A spring-applied, gas-released brake of 80 mm diameter needs a cover that backs its springs and stops its piston. Heights count from the outer face of a thin anchor disc, which the cover clamps outside 69 mm diameter; inside, all parts move. Six 12 mm springs on a 48.5 mm circle, from 30°, must be held at 7.7 mm, with 205 N each. The piston must stop at 1 mm. It carries two 5.5 mm screw heads, up to 3.5 mm high, on a 54 mm circle at 0° and 180°, and an 8 mm gas elbow at 60°, 26.5 mm from the axis and up to 13.7 mm high, whose tube runs to the centre. Six M3 screws on a 74 mm circle, from 0°, hold the stack. Gas can push with 2.2 kN. We need 50 a year.

The cover is turned from aluminium bar, 80 mm across, and the pockets are milled.

Its rim bears on the anchor disc outside 69 mm. Inside, the face lies 1 mm higher: the disc can flex there, and the piston meets that face as its stop. Six pockets, 12.5 mm wide and 6.7 mm deep, hold the springs at 7.7 mm, with 9.5 mm of metal behind them.

A 26 mm recess in the centre and an 8.6 mm channel at 60° give room to the gas elbow and its tube. Their roof stands at 14.2 mm, 0.5 mm above the lifted elbow, and is 3 mm thick. Two 7 mm pockets clear the screw heads.

Each M3 screw carries 2,200 / 6 = 370 N, about 73 MPa. The heads are sunk 13 mm, on 4.2 mm of metal; their 8 mm seats break through the cover's side.

The model, in CadQuery:

```python
"""Elbow cover. The anchor disc's outer face, from which heights count, lies at z = 68.8."""

import cadquery as cq

EDGE = 0.5
CLEAR = {2.5: 2.9, 3: 3.4, 4: 4.5, 5: 5.5, 6: 6.6, 8: 9, 10: 11}
ANCHOR_T = 0.8
ANCHOR_ROOM = 1
SPRING_POCKET = 12.5
SPRING_SUNK = 10
ELBOW_D = 80
ELBOW_SPRING, SMALL_SPRINGS = dict(fitted_length=18.5), 6                # the spring is 18.5 mm long when fitted here
SMALL_PISTON_TOP = 68
SMALL_ANCHOR_BORE = 69
SMALL_ANCHOR_PCD = 54
SMALL_RIM = 73
SMALL_COVER_TOP = 86
SMALL_PCD = 74
SMALL_SPRING_PCD = 48.5
SMALL_OUTLET_R = 26.5
SMALL_OUTLET_ANGLE = 60


def spring_room(spring):
    """How deep a spring stands in its cover."""
    return spring["fitted_length"] - SPRING_SUNK - ANCHOR_T - ANCHOR_ROOM


SMALL_COVER_SEAT = SMALL_PISTON_TOP + ANCHOR_T
SMALL_COVER_Z, SMALL_COVER_ROOF = SMALL_COVER_SEAT + ANCHOR_ROOM, SMALL_COVER_TOP - 3

inside = cq.Workplane("XY", origin=(0, 0, SMALL_COVER_Z))
top = cq.Workplane("XY", origin=(0, 0, SMALL_COVER_TOP))

cover = (
    cq.Workplane("XZ")
    .moveTo(26 / 2, SMALL_COVER_Z)
    .lineTo(SMALL_ANCHOR_BORE / 2, SMALL_COVER_Z)
    .lineTo(SMALL_ANCHOR_BORE / 2, SMALL_COVER_SEAT)
    .lineTo(ELBOW_D / 2 - EDGE, SMALL_COVER_SEAT)
    .lineTo(ELBOW_D / 2, SMALL_COVER_SEAT + EDGE)
    .lineTo(ELBOW_D / 2, SMALL_COVER_TOP - 3)
    .tangentArcPoint((ELBOW_D / 2 - 3, SMALL_COVER_TOP), relative=False)
    .lineTo(0, SMALL_COVER_TOP)
    .lineTo(0, SMALL_COVER_ROOF)
    .lineTo(26 / 2, SMALL_COVER_ROOF)
    .close()
    .revolve(360, (0, 0, 0), (0, 1, 0))
)

# Room for the fitting on the outlet, from the bore outward
cover = (
    cover.copyWorkplane(inside)
    .transformed(rotate=(0, 0, SMALL_OUTLET_ANGLE))
    .center(SMALL_OUTLET_R - 10, 0)
    .slot2D(20 + 8.6, 8.6)
    .cutBlind(SMALL_COVER_ROOF - SMALL_COVER_Z)
)

cover = (
    cover.copyWorkplane(inside)
    .polarArray(SMALL_SPRING_PCD / 2, 180 / SMALL_SPRINGS, 360, SMALL_SPRINGS)
    .circle(SPRING_POCKET / 2)
    .cutBlind(spring_room(ELBOW_SPRING))
)

# room for the anchor's screws
cover = (
    cover.copyWorkplane(inside)
    .polarArray(SMALL_ANCHOR_PCD / 2, 0, 360, 2)
    .circle(7 / 2)
    .cutBlind(4)
)

cover = (
    cover.copyWorkplane(top)
    .polarArray(SMALL_PCD / 2, 0, 360, 6)
    .cboreHole(CLEAR[3], 8, SMALL_COVER_TOP - SMALL_RIM)
)

result = cover
```
